Two ball bearings carry a digging spindle inside a housing bored to 90.02 mm, and this part keeps their outer rings apart. From the housing's inner shoulder, the first bearing takes up 18 mm and the second, 20 mm wide, ends flush with the housing's face at 94 mm, where a plate closes it. Both outer rings are 90 mm across and need a shoulder that reaches in to a diameter of 83 mm or less, while the spindle turning inside is 55 mm across. Auger thrust of up to 14 kN can pass through the part in either direction; 400 a year are wanted.

The thrust has to go from one outer ring to the other without touching the spindle, so a plain tube is enough. Standard 88.9 mm tube with a 3.6 mm wall suits both limits: it drops into the 90.02 mm bore with 1.1 mm to spare, and its 81.7 mm bore reaches in past the 83 mm that the rings ask for. It stays 13 mm clear of the spindle all round.

The space between the bearings is 94 − 18 − 20 = 56 mm. The sleeve is faced to 55.9 mm, so the closing plate seats on the housing before it can squeeze the bearings. Under 14 kN the wall's 965 mm² sees 15 MPa, which S235 carries easily.

One end has a small outer chamfer. The ends are faced square on the lathe, and the piece is zinc plated.

The part in CadQuery (millimetres):

```python
"""Bearing sleeve."""

import cadquery as cq

CYLINDER_Y = 203
CHEEK_T = 12
PLATES_Y = (CYLINDER_Y - 71, CYLINDER_Y + 71)
HOUSING_Z = PLATES_Y[0] - CHEEK_T / 2
SPINDLE_SEATS = (32, HOUSING_Z - 20)

sleeve = (
    cq.Workplane("XY")
    .circle(88.9 / 2)
    .circle(81.7 / 2)
    .extrude(SPINDLE_SEATS[1] - SPINDLE_SEATS[0] - 18.1)
    .faces(">Z")
    .edges(cq.selectors.RadiusNthSelector(-1))
    .chamfer(0.8)
)

result = sleeve
```
